This is the lower housing of a mains-powered motor module: IP54, flame-retardant, -30 to +50 °C, 20,000 a year. Datum (mm): x from the gearbox's front, y from its centre line, z from its top plate's upper face.

- Plate, 2 thick: locating holes of 9.00 at A (63.83, 12.61) and 5.7 at B (74.08, 2.36). 2.9 screws enter from below at (68, ±24), (90, 24), (82, -24).
- Gearbox roof: slopes from z = 5.4 at x = 50.3 to 1.5 at x = 123.5. Its opening, through which the housing reaches the plate, is 69.9 x 61.1 from x = 51.45.
- At A: 3 mm shaft, O-ring 3 x 1, bush of 6 outside diameter with its flange at z = 3.3.
- Fixed 2 mm gear pins at B and (89.84, 5.14).
- Release slider: 8.6 tube at (96.5, -21), 4.5 stroke; its spring pushes with 19 N.
- Gear carrier: rests at z = 20.5, held by a 2.9 x 9.5 screw from above at (106.8, -22.5).
- Motor pinion: at (103.69, 13.14), its lower end at z = 3.3; it must not slip off its shaft.
- Cover: 72.8 x 64, meets at z = 21.1 over a 1.5 x 2 foam cord. Its screws rise at (58.5, -22.5), (80, 22.5), (113.5, 0).
- Cable plugs latch behind, at y = ±14.3, z = 14.8.

So many seats in one part call for moulding, and mains inside calls for a V0 grade: PC-ABS. The floor is 2 mm thick.

Sealing decides the details. The screws from the plate end in blind bosses, and both gear pins sit in blind holes of 1.98 mm that grip them. The cover's screws pass through hollow posts with room for sealing washers, and the shaft through a 4.75 mm seat that squeezes its O-ring. At the seam, a 0.9 mm lip and a ledge hold the foam cord.

The boss round the shaft is 8.96 mm and fits the plate with 0.04 mm of play, so the gears mesh at the right distance. A second boss of 5.4 mm at B only stops rotation.

A cup with an 8.85 mm bore guides the slider, and its rim ends the stroke. On the rear wall stand two spring tongues, 10 mm wide and 1.2 mm thick. Their hooks are undercut by 10°, so that a pull on the plug draws them tighter.

The part in build123d (millimetres):

```python
"""Module base. x and y are the brief's; z = 0 is the gearbox's mounting face, 35.7 below the brief's datum."""

import math
from build123d import *

UP = (Align.CENTER, Align.CENTER, Align.MIN)
CUT = Mode.SUBTRACT
DRAFT = 0.6  # on hidden moulded faces


def polar(centre, radius, angle):
    return (centre[0] + radius * math.cos(math.radians(angle)), centre[1] + radius * math.sin(math.radians(angle)))


def slope(angle):
    return math.tan(math.radians(angle))


def both_sides(half):
    """A closed outline from its +y half."""
    return half + [(x, -y, *r) for x, y, *r in reversed(half)]


STROKE_OUT = 42.5
RACK_X = -32 - STROKE_OUT
RACK_MODULE = 1
FIRST_TOOTH = 55.6
TIP_Y = -4.7
PITCH_Y = TIP_Y - RACK_MODULE
PLATE_T = 2
BOSS_ROOM = 0.04
LEAD_IN = 0.3
TOP_Z = 33.7
TOP_TOP = TOP_Z + PLATE_T
MODULE_SCREWS, MODULE_SCREW_L = [(68, 24), (90, 24), (82, -24), (68, -24)], 9.5
COVER_SCREWS = [(58.5, -22.5), (80, 22.5), (113.5, 0)]
COVER_SCREW_Z = 50
SEAL_WASHER = (3, 6, 0.8)  # bore, outside, thickness; under each cover screw's head
SCREW_CLEAR = 3.2
SCREW_PILOT = 2.4
RACK_PINION, RACK_SHIFT = 14, 0.3
STAGES = [(1, 11, 34), (0.6, 14, 50), (0.5, 15, 54), (0.5, 15, 44), (0.5, 16, 42), (0.5, 18, 46), (0.5, 16, 48)]  # 2346 : 1 in all
STAGE_WAY = [-62, 47.7, 104.8, 0, -45, 10, 30]  # direction from the wheel's axis to its pinion's
AXES = [(30, PITCH_Y + RACK_MODULE * (RACK_PINION / 2 + RACK_SHIFT))]
PHASES = [math.degrees((AXES[0][0] - RACK_X - FIRST_TOOTH - math.pi * RACK_MODULE / 2) / (-RACK_MODULE * RACK_PINION / 2)) - 90]
for (module, pinion_teeth, wheel_teeth), way in zip(STAGES, STAGE_WAY):
    AXES.append(polar(AXES[-1], module * (pinion_teeth + wheel_teeth) / 2, way))
    PHASES.append(way + 180 - (180 - wheel_teeth * (way - PHASES[-1])) / pinion_teeth)
OUTPUT, SECOND, THIRD, FOURTH, MODULE_OUT, SLIDING, FIRST, MOTOR = AXES
MODULE_BUSH = (3, 6, 4, 9, 1.5)
SEAT_FRONT, SEAT_REAR = (50.3, 41.1), (123.5, 37.2)  # x and z of the module's sloping seat
MODULE_FRONT, MODULE_REAR, MODULE_HALF, MODULE_FLAT, FACET = 50, 122.8, 32, 25.4, 1.7
MODULE_PLAN = both_sides([(MODULE_FRONT, MODULE_FLAT, 2), (MODULE_FRONT + FACET, MODULE_HALF, 2), (MODULE_REAR - FACET, MODULE_HALF, 2), (MODULE_REAR, MODULE_FLAT, 2)])
SEAM_Z = 56.8
MODULE_DRAFT = 1.2
SPIGOT_IN = 1.5
FLOOR_Z = TOP_TOP + 2
REAR_EXTRA = 0.7
SEAL_PLAN = [(x - REAR_EXTRA * (x > MODULE_FRONT + FACET), *rest) for x, *rest in MODULE_PLAN]
LIP_W = 0.9
LEDGE_Z = 53.8
SEAM_FOAM_W = 1.5
LEDGE_IN = LIP_W + 0.05 + SEAM_FOAM_W
CARRIER_Z = 56.2
CARRIER_T = 2
CARRIER_SCREW = (106.8, -22.5)
CARRIER_TOP = CARRIER_Z + CARRIER_T
BOARD_RESTS = both_sides([(113.5, 24.5)])
MODULE_BOSS_D, SHIFT_BOSS_D = 9, 5.4  # both locate the module in the top plate
FAST_PIN = 2
FAST_GRIP = 0.02
FIRST_PIN_Z = TOP_TOP + 1
FIRST_SEAT = 54.4
FIRST_Z = (39.4, 42.2, 50, FIRST_SEAT - 0.25)  # wheel, pinion, hub
SLIDING_Z = (47, 49.5, 52.2)  # wheel, pinion
MODULE_BUSH_Z, SHAFT_SEAL_SEAT = 39, 4.75  # the 3 x 1 O-ring is squeezed 10%, and drags about 0.5 mN m
MOTOR_PINION_Z = (39, 42.8)
BUTTON_TRAVEL = 4.5
SLIDER_T = 3
SLIDER_TUBE = 8.6
SLIDER_RIB_H = 3
STEM = (96.5, -21)
SPRING_D = 5.8
SPRING_WIRE = 0.7
SHIFT_PIN_Z = TOP_Z + 0.7
GEAR_WASHER = (2.2, 5, 0.3)
GEAR_SPRING_Z = (38.3, SLIDING_Z[0] - GEAR_WASHER[2])
PLUG_Y = -14.3
PLUG_Z = 49
HOLDER_T = 1.5
TONGUE_W, TONGUE_T, TONGUE_LEAN, HOOK_OUT = 10, 1.2, 3.2, 1.3  # a spring tongue on the module's rear wall latches a cable plug, until a screwdriver presses it in
TONGUE_X, TONGUE_FOOT, TONGUE_ROOT, TONGUE_TIP = 124.4, 37.5, 39, 53  # its outer face at the root, and its heights
HOOK_Z = PLUG_Z + HOLDER_T + 0.03
HOOK_ANGLE = 10
HOOK_X = TONGUE_X + (HOOK_Z - TONGUE_ROOT) * slope(TONGUE_LEAN)


def outline(points, inset=0):
    """A polygon, moved in by inset; a third number rounds that corner."""
    with BuildSketch() as sketch:
        corners = [p[:2] for p in points]
        turning = sum(a[0] * b[1] - b[0] * a[1] for a, b in zip(corners, corners[1:] + corners[:1]))
        Polygon(*(corners if turning > 0 else corners[::-1]), align=None)
        if inset:
            offset(amount=-inset, kind=Kind.INTERSECTION)
        for x, y, *radius in points:
            if radius:
                fillet(sketch.vertices().sort_by_distance((x, y, 0))[0], max(radius[0] - inset, 1.2) if inset else radius[0])
    return sketch.face()


def prism(face, z0, z1, draft=0, mode=Mode.ADD):
    """Extrudes a plan from z0 to z1, narrowing by the draft."""
    start = face.moved(Pos(0, 0, z0))
    return extrude(start if z1 > z0 else -start, abs(z1 - z0), taper=draft, mode=mode)


def across(points, y0, y1, mode=Mode.ADD):
    """Extrudes a side view (x, z) from y0 to y1."""
    return extrude(Plane.XZ.offset(-y0) * outline(points), abs(y1 - y0), dir=(0, y1 - y0, 0), mode=mode)


def along(points, x0, x1, mode=Mode.ADD):
    """Extrudes an end view (y, z) from x0 to x1."""
    return extrude(Plane.YZ.offset(x0) * outline(points), abs(x1 - x0), dir=(x1 - x0, 0, 0), mode=mode)


def boss(places, d, z0, z1, draft=0, mode=Mode.ADD):
    """Round bosses or holes of diameter d at z0, narrowing towards z1 by the draft."""
    height = abs(z1 - z0)
    with Locations(*[Location((*place, z0), (0 if z1 > z0 else 180, 0, 0)) for place in places]):
        return Cone(d / 2, d / 2 - height * slope(draft), height, align=UP, mode=mode) if draft else Cylinder(d / 2, height, align=UP, mode=mode)


def lead_in(places, d, z, way, size=LEAD_IN):
    """Chamfers the mouths of holes that run from z upwards (way 1) or downwards (-1)."""
    boss(places, d + 2 * size, z, z + way * size, 45, CUT)


def seat_z(x):
    return SEAT_FRONT[1] + (x - SEAT_FRONT[0]) * (SEAT_REAR[1] - SEAT_FRONT[1]) / (SEAT_REAR[0] - SEAT_FRONT[0])


def tongue_channel(y):
    """End view of the shallow channel in the rear wall, into which the tongue gives way."""
    half, flare = TONGUE_W / 2 + 0.6, (SEAM_Z - TONGUE_ROOT) * slope(TONGUE_LEAN)
    return [(y - half, TONGUE_ROOT), (y + half, TONGUE_ROOT), (y + half + flare, SEAM_Z), (y - half - flare, SEAM_Z)]


def under_hook(out, rise=0):
    """A point on the slanted line of the hook's underside, so far out from the tongue."""
    return (HOOK_X + out, HOOK_Z + rise - out * slope(HOOK_ANGLE))


with BuildPart() as room:
    prism(outline(SEAL_PLAN, LEDGE_IN), LEDGE_Z, FLOOR_Z, DRAFT)
    fillet(room.edges().group_by(Axis.Z)[0], 0.4)
    prism(outline(SEAL_PLAN, LIP_W), SEAM_Z, LEDGE_Z, DRAFT)
with BuildPart() as channel:
    along(tongue_channel(0), MODULE_REAR - 1, MODULE_REAR + 1)
    across([(MODULE_REAR - REAR_EXTRA + 0.18, TONGUE_ROOT), (MODULE_REAR + 1, TONGUE_ROOT), (MODULE_REAR + 1, SEAM_Z), (MODULE_REAR - REAR_EXTRA, SEAM_Z)], -10, 10, Mode.INTERSECT)
with BuildPart() as tongue:
    face = lambda z: TONGUE_X + (z - TONGUE_ROOT) * slope(TONGUE_LEAN)
    across([(MODULE_REAR - 1, TONGUE_FOOT), (face(TONGUE_FOOT), TONGUE_FOOT), (HOOK_X, HOOK_Z), under_hook(HOOK_OUT), (HOOK_X + HOOK_OUT, HOOK_Z + 0.3), (HOOK_X - 0.2, TONGUE_TIP),
            (face(TONGUE_TIP) - TONGUE_T, TONGUE_TIP), (TONGUE_X - TONGUE_T, TONGUE_ROOT, 0.4), (MODULE_REAR - 1, TONGUE_ROOT)], -TONGUE_W / 2, TONGUE_W / 2)
    half = TONGUE_W / 2
    along([(-half, TONGUE_FOOT), (half, TONGUE_FOOT), (half, TONGUE_ROOT), (half - 0.2, TONGUE_TIP), (0.2 - half, TONGUE_TIP), (-half, TONGUE_ROOT)], 120, 130, Mode.INTERSECT)
with BuildPart() as base:
    prism(outline(MODULE_PLAN), SEAM_Z, 30, MODULE_DRAFT)
    across([(45, 25), (128, 25), (128, seat_z(128) + 0.05), (45, seat_z(45) + 0.05)], -40, 40, CUT)
    prism(outline(MODULE_PLAN, SPIGOT_IN + 0.1), 43, TOP_TOP, 1)
    with Locations((0, PLUG_Y), (0, -PLUG_Y)):  # the second serves the versions with two cables
        add(channel.part, mode=CUT)
        add(tongue.part)
    add(room.part, mode=CUT)
    # Posts for carrier, board and cover, and blind bosses for the module's own screws
    boss(COVER_SCREWS, 9, FLOOR_Z, COVER_SCREW_Z + 2, DRAFT)
    boss(COVER_SCREWS, 6.8, COVER_SCREW_Z + 2, CARRIER_Z, DRAFT)
    boss(COVER_SCREWS[:2], 5.4, CARRIER_Z, CARRIER_Z + 1.5, 1)
    boss(COVER_SCREWS, SCREW_CLEAR, COVER_SCREW_Z, CARRIER_Z + 1.5, -DRAFT, CUT)
    boss(COVER_SCREWS, SEAL_WASHER[1] + 0.6, TOP_TOP, COVER_SCREW_Z, DRAFT, CUT)
    boss(BOARD_RESTS, 3.4, FLOOR_Z, CARRIER_Z, DRAFT)
    screw_tip = CARRIER_TOP - MODULE_SCREW_L
    boss([CARRIER_SCREW], 6.6, FLOOR_Z, CARRIER_Z, DRAFT)
    boss([CARRIER_SCREW], SCREW_PILOT, CARRIER_Z, screw_tip - 1, 0.5, CUT)
    boss([CARRIER_SCREW], 3.2, TOP_TOP, screw_tip - 3, 1, CUT)
    boss(MODULE_SCREWS, 7, FLOOR_Z, TOP_Z + MODULE_SCREW_L + 3, DRAFT)
    boss(MODULE_SCREWS, SCREW_PILOT, TOP_TOP, TOP_Z + MODULE_SCREW_L + 1, 0.5, CUT)
    # Bearing seats
    boss([MODULE_OUT], 10, FLOOR_Z, MODULE_BUSH_Z, 1)
    boss([MODULE_OUT], MODULE_BOSS_D - BOSS_ROOM, TOP_TOP, TOP_Z + 0.2 + LEAD_IN)
    boss([MODULE_OUT], MODULE_BOSS_D - BOSS_ROOM, TOP_Z + 0.2 + LEAD_IN, TOP_Z + 0.2, 45)
    boss([MODULE_OUT], MODULE_BUSH[1], MODULE_BUSH_Z, 36.45, mode=CUT)
    boss([MODULE_OUT], SHAFT_SEAL_SEAT, 36.5, 35.1, mode=CUT)
    boss([MODULE_OUT], MODULE_BUSH[0] + 0.3, 36, TOP_Z, mode=CUT)
    boss([SLIDING], SHIFT_BOSS_D, FLOOR_Z, GEAR_SPRING_Z[0], 1)
    boss([SLIDING], SHIFT_BOSS_D, TOP_TOP, TOP_Z - 0.8)
    boss([SLIDING], FAST_PIN - FAST_GRIP, GEAR_SPRING_Z[0], SHIFT_PIN_Z, mode=CUT)
    boss([FIRST], 5.4, FLOOR_Z, FIRST_Z[0] - 0.1, 1)
    boss([FIRST], FAST_PIN - FAST_GRIP, FIRST_Z[0], FIRST_PIN_Z, mode=CUT)
    boss([MOTOR], 4, FLOOR_Z, MOTOR_PINION_Z[0] - 0.5)  # keeps the pinion on its shaft
    # The cup that guides the release slider and stops it with its rim, and the pip that centres the spring
    rim = CARRIER_Z - SLIDER_T - SLIDER_RIB_H - BUTTON_TRAVEL
    boss([STEM], SLIDER_TUBE + 3.4, FLOOR_Z, rim, DRAFT)
    boss([STEM], SLIDER_TUBE + 0.25, rim, FLOOR_Z, 0.5, CUT)
    lead_in([STEM], SLIDER_TUBE + 0.25, rim, -1)
    boss([STEM], SPRING_D - 2 * SPRING_WIRE - 0.6, FLOOR_Z, FLOOR_Z + 1.5, 10)

result = base.part
```
